An artificial thumb swings on this shaft, driven through a slipping clutch. One per hand, 120 a year. Positions are along its axis, from the wrist face (mm).

- Bearings: 4 mm bores at 27.4 to 30.6 and 56.2 to 59.4.
- Thumb carrier: between them, on a 4 mm shaft, locked by a 1.5 mm cross pin at 34.
- Clutch wheel: 5 wide, centred at 24. Each face has a conical seat, 10 mm across, 20° to the axis, 1.9 deep. The shaft presses the front seat; a loose cone keyed to the shaft presses the rear one, through disc springs of 4.2 bore and an M4 nut.
- Clamping force 460 to 630 N; slip at 1 N m.
- At slip the worm pushes the clutch wheel sideways with 160 N (6.25 mm pitch radius). With the thumb fully opposed, this push lies along the cross pin.
- A 4 mm sensor magnet is glued on at 15.6.
- A 1.8 mm cable enters from the side between 53 and 57, 23° round from the cross pin, and leaves forward on the axis.
- Front bearing load: up to 165 N.
- Splashes occur.

The shaft is a 4 mm round, 44.5 mm long, with one clutch cone in the solid. Making that cone part of the shaft leaves only one loose cone to key. It is turned from cold-drawn stainless 303, which machines freely and resists splashes.

The cone grows from 8.8 to 10 mm over 1.6 mm, so it seats on its flank and stays clear of the seat's floor. Behind it, two flats 3 mm apart key the loose cone, and an M4 thread takes the nut. In torsion the cross pin's hole is the weakest section: 1,000 / (π × 4³ / 16 − 1.5 × 4² / 6) = 117 MPa shear, against about 231 MPa at yield.

Bending comes on top. The worm's 160 N acts 5 mm behind the middle of the rear bearing, and the bearings' middles are 28.8 mm apart, so the hole sees 160 × 5 × 23.8 / 28.8 = 661 N mm. With the thumb fully opposed that gives 661 / (π × 4³ / 32 − 1.5 × 4² / 6) = 290 MPa, and with the torsion √(290² + 3 × 117²) = 354 MPa. Annealed 303 yields at 240 MPa, so in that metal the shaft would be 114 MPa too weak at the hole. The bar is therefore ordered as cold-drawn 303 with at least 400 MPa yield, shown on its certificate, which leaves 46 MPa in hand.

Only the front end is hollow. A 2.4 mm bore meets a 2 × 4 mm side window, so the cable leaves on the axis and isn't pulled by rotation. The drive torque has already left at the cross pin. Bending at the window is an estimated 136 MPa at most, against 400 MPa yield. The window's edges are rounded by hand to protect the cable.

The model, in build123d:

```python
"""Swing spindle, of cold-drawn stainless 303 with at least 400 MPa yield."""

from math import radians, tan
from build123d import *

LEAD_IN = 0.3
WHEEL_W = 5
SPINDLE_BUSH = (4, 5.6, 2.6, 7, 0.6)
THUMB_Y = 48
CARRIER_BAR = 3.4
CARRIER_PIN_Y = -14
SWING_WORM_Y = 24
POST_Y = (56.8, 60.8)
CLUTCH_D, CONE_ANGLE, CONE_L, CONE_SEAT_L, PRESSURE_T, SPINDLE_COLLAR_T, SPINDLE_FLAT, SPINDLE_END = 10, 20, 1.6, 1.9, 1, 0.5, 1.5, 15.6
WINDOW_ANGLE = 23
SPINDLE_BORE = 2.4
WINDOW_W = 2
WINDOW_Y = (5, 9)


def outline(points, radius=0):
    """A polygon face, its corners rounded by radius; a point's third number is its own radius."""
    with BuildSketch(mode=Mode.PRIVATE) as sketch:
        area = sum(a[0] * b[1] - a[1] * b[0] for a, b in zip(points, [*points[1:], points[0]]))
        Polygon(*[p[:2] for p in points[::1 if area > 0 else -1]], align=None)
        for p in points:
            if r := p[2] if len(p) > 2 else radius:
                fillet(sketch.vertices().sort_by_distance((p[0], p[1], 0))[0], r)
    return sketch.sketch.face()


def block(x0, x1, y0, y1, z0, z1):
    return Solid.make_box(x1 - x0, y1 - y0, z1 - z0, Plane((x0, y0, z0)))


def rod_x(d, x0, x1, y=0, z=0):
    return Solid.make_cylinder(d / 2, x1 - x0, Plane((x0, y, z), z_dir=(1, 0, 0)))


def turned(profile):
    """A solid of revolution about z from (diameter, z) points."""
    return Solid.revolve(Plane.XZ * outline([(d / 2, z) for d, z in profile]), 360, Axis.Z)


def cone_d(depth):
    """The clutch cone's diameter at that depth in the wheel."""
    return CLUTCH_D - 2 * depth * tan(radians(CONE_ANGLE))


SPINDLE_COLLAR, PRESSURE_Y = SWING_WORM_Y + WHEEL_W / 2, SWING_WORM_Y - WHEEL_W / 2 - PRESSURE_T
SPINDLE_FLAT_END = PRESSURE_Y + PRESSURE_T + CONE_SEAT_L
SPINDLE_PROFILE = [(3.2, SPINDLE_END), (SPINDLE_BUSH[0], SPINDLE_END + 0.4), (SPINDLE_BUSH[0], SPINDLE_COLLAR - CONE_L), (cone_d(CONE_L), SPINDLE_COLLAR - CONE_L), (CLUTCH_D, SPINDLE_COLLAR),
                   (CLUTCH_D, SPINDLE_COLLAR + SPINDLE_COLLAR_T), (SPINDLE_BUSH[0], SPINDLE_COLLAR + SPINDLE_COLLAR_T), (SPINDLE_BUSH[0], POST_Y[1] - 1), (3.4, POST_Y[1] - 1 + LEAD_IN)]
CROSS_PIN_D = 1.5
SPINDLE_TIP, SPINDLE_BORE_END = SPINDLE_PROFILE[-1][1], THUMB_Y + WINDOW_Y[0] - LEAD_IN


def spindle_window():
    with BuildPart(mode=Mode.PRIVATE) as window:
        with BuildSketch(Plane.YZ.shift_origin((0, 0, THUMB_Y + sum(WINDOW_Y) / 2))):
            SlotOverall(WINDOW_Y[1] - WINDOW_Y[0], WINDOW_W, rotation=90)
        extrude(amount=CARRIER_BAR)
    return window.part


with BuildPart() as spindle:
    add(turned([(0, SPINDLE_END), *SPINDLE_PROFILE, (SPINDLE_BORE + 0.4, SPINDLE_TIP), (SPINDLE_BORE, SPINDLE_TIP - 0.2), (SPINDLE_BORE, SPINDLE_BORE_END), (0, SPINDLE_BORE_END - 0.4)]))
    add(spindle_window(), mode=Mode.SUBTRACT)  # its edges are rounded by hand
    add([block(x, x + 2, -5, 5, SPINDLE_END, SPINDLE_FLAT_END) for x in (SPINDLE_FLAT, -SPINDLE_FLAT - 2)], mode=Mode.SUBTRACT)  # they key the pressure cone
    add(Rot(0, 0, WINDOW_ANGLE) * rod_x(CROSS_PIN_D, -5, 5, 0, THUMB_Y + CARRIER_PIN_Y), mode=Mode.SUBTRACT)

result = spindle.part
```
